Please design the junction where two suction lines enter a small walking robot. Each line comes down from above and must leave sideways to its own foot, one toward +X and one toward −X, without the two mixing.

The hose is soft, 3.3 mm outside and 1.6 mm bore; it swells to 3.7 mm where it is stretched over a connection. Suction is 30 kPa. A 0.15 mm electrode wire runs inside each sideways hose and must come out to a solder pad. The pad for the −X line is at X 2.8, Y 1.9, and that for the +X line at X −2.8, Y −1.9.

The part sits on a 0.8 mm circuit board. The datum is on the board's top face, midway between two 1.1 mm holes at X ±1.1. The board ends at Y −4.2, and a connector's solder tails begin at Y 4.9. Hoses get pushed on by hand, with up to 5 N sideways at a connection's tip. Ten robots a year, one in each.

Two separate elbows in one block keep the lines apart and need only one glued seat. The block is 4.4 × 8 × 3.9 mm. Its lines are 3.8 mm apart, because the stretched hoses are 3.7 mm across.

Each line has a barb on top and one on the side, with a 1 mm airway. The barbs are 2.2 mm with a 2.4 mm crest, to grip a 1.6 mm bore. They thicken to 2.5 mm at a 0.4 mm root fillet, where a sideways push is worst: 5 N × 2.8 mm/1.49 mm³ = 9 MPa.

The wire should not have to turn a corner inside. Each side airway therefore runs straight on as a 0.6 mm hole through the opposite wall, with a cone to guide the wire in. The hole comes out above the wire's pad and is sealed after soldering.

Stereolithography can make the crossing passages in one piece. They don't drain by themselves: capillarity holds resin about 13 mm high in a 1 mm bore, and the upright passage is only 5.3 mm long. Both lines, with their wire holes, are flushed with solvent and blown clear before the final cure. Two 0.9 mm pegs locate the block on its board.

The part in build123d (millimetres):

```python
"""Hose fitting. Two separate elbows in one block: the one at -Y leaves toward +X, the one at +Y toward -X.
Each side port runs on as a fine hole through the far wall, so that its electrode's wire is threaded straight through."""

from build123d import *

ON_FLOOR = (Align.CENTER, Align.CENTER, Align.MIN)
LEAD_IN = 0.3
BARB_D, BARB_CREST, BARB_TIP, BARB_L, AIRWAY_D = 2.2, 2.4, 1.5, 2.8, 1
BARB_ROOT, BARB_FILLET, BARB_NECK = 2.5, 0.4, 1.4  # it thickens from its neck to a filleted root
FITTING_W = 4.4
FITTING_L = 8
FITTING_H = 3.9
PORT_PITCH = 3.8
SIDE_PORT_H = 2.1
WIRE_EXIT_D = 0.6
PEG_D, PEG_L, FITTING_PEG_PITCH = 0.9, 0.7, 2.2


def barb():
    """A hose barb along Z, for hose of 1/16 inch bore; its root runs out in a fillet."""
    with BuildPart() as part:
        with BuildSketch(Plane.XZ) as section:
            foot = BARB_ROOT / 2 + BARB_FILLET
            Polygon((0, -0.1), (foot, -0.1), (foot, 0), (BARB_ROOT / 2, 0), (BARB_D / 2, BARB_NECK), (BARB_CREST / 2, BARB_NECK + 0.1),
                    (BARB_D / 2 - 0.05, BARB_L - LEAD_IN), (BARB_TIP / 2, BARB_L), (0, BARB_L), align=None)
            fillet(section.vertices().sort_by_distance((BARB_ROOT / 2, 0))[0], BARB_FILLET)
        revolve(axis=Axis.Z)
    return part.part


def peg():
    with BuildPart() as part:
        Cylinder(PEG_D / 2, PEG_L, align=ON_FLOOR)
        chamfer(part.edges().sort_by(Axis.Z)[-1], LEAD_IN / 2)
    return part.part


tail, pin = barb(), peg()
lines = [(-PORT_PITCH / 2, 1), (PORT_PITCH / 2, -1)]
with BuildPart() as fitting:
    Box(FITTING_W, FITTING_L, FITTING_H, align=ON_FLOOR)
    fillet(fitting.edges().filter_by(Axis.Z), 0.2)
    with Locations(-Plane.XY), GridLocations(FITTING_PEG_PITCH, 0, 2, 1):
        add(pin)
    for y, side in lines:
        top, flank = Plane.XY.shift_origin((0, y, 0)).offset(FITTING_H), Plane((side * FITTING_W / 2, y, SIDE_PORT_H), z_dir=(side, 0, 0))
        with Locations(top, flank):
            add(tail)
        with Locations(top.offset(BARB_L)):
            Hole(AIRWAY_D / 2, BARB_L + FITTING_H - SIDE_PORT_H + AIRWAY_D / 2 + 0.2)
        with Locations(flank.offset(BARB_L)):
            Hole(AIRWAY_D / 2 - 0.01, BARB_L + FITTING_W / 2)
        with Locations(-flank.offset(-FITTING_W / 2)):
            Cone(AIRWAY_D / 2 - 0.02, WIRE_EXIT_D / 2, AIRWAY_D, align=ON_FLOOR, mode=Mode.SUBTRACT)
            Cylinder(WIRE_EXIT_D / 2, FITTING_W / 2, align=ON_FLOOR, mode=Mode.SUBTRACT)

result = fitting.part
```
